In a mower's wheel drive, a ball bearing sits in a plastic cover and locates the axle. Something must keep it in its seat. Datum: the cover's inner face, with which the bearing is flush, and the axle's centre line.

- Bearing: 28 mm outside. Its outer ring, with the seals, starts at a diameter of 17.7 mm, and its inner ring turns.
- The axle's collar, 17 mm in diameter, turns in front of the bearing.
- Three pilot holes for 2.9 mm screws lie in the cover on a 20 mm radius, evenly spaced.
- A gear runs 4.5 mm from the face. Screw heads, 2.4 mm high, must clear it.
- Nothing else stands within 29 mm of the centre line.
- Axial load: 75 N, when the mower works across a 30 degree slope and one wheel takes it all.
- Greased, closed case; 20,000 a year.

A flat ring is enough here. It is pierced and blanked in one stroke of a compound die from 1.5 mm galvanised sheet, which needs no plating afterwards.

The 22 mm bore covers the outer 3 mm of the bearing all round, so the plate presses only on the ring that stands still. It also leaves 2.5 mm round the turning collar.

The outside is 48 mm. That leaves 2.3 mm of metal beyond the 3.3 mm screw holes.

Thickness is limited by the gear: 1.5 mm of plate and 2.4 mm of screw head take up 3.9 of the 4.5 mm, so 0.6 mm remains. The load is small, 75/3 = 25 N per screw. Both faces are alike and the holes are evenly spaced, so the plate can't be fitted the wrong way round.

The part in FreeCAD (millimetres):

```python
"""Bearing plate."""

from math import cos, radians, sin

import FreeCAD as App
import Part
from FreeCAD import Vector

SMALL = 2.9  # thread-forming screws
CLEAR = {SMALL: 3.3}
CLAMP_D, CLAMP_BORE, CLAMP_T, CLAMP_SCREW_R = 48, 22, 1.5, 20


def polar(radius, angle, at=(0, 0)):
    return (at[0] + radius * cos(radians(angle)), at[1] + radius * sin(radians(angle)))


def circle_of(radius, count, first=0, at=(0, 0)):
    return [polar(radius, first + k * 360 / count, at) for k in range(count)]


def clamp_screws():
    return circle_of(CLAMP_SCREW_R, 3, 90)


plate = Part.makeCylinder(CLAMP_D / 2, CLAMP_T)
holes = [Part.makeCylinder(CLAMP_BORE / 2, CLAMP_T)]
for x, y in clamp_screws():
    holes.append(Part.makeCylinder(CLEAR[SMALL] / 2, CLAMP_T, Vector(x, y, 0)))
plate = plate.cut(holes)

result = plate
Part.show(result)
```
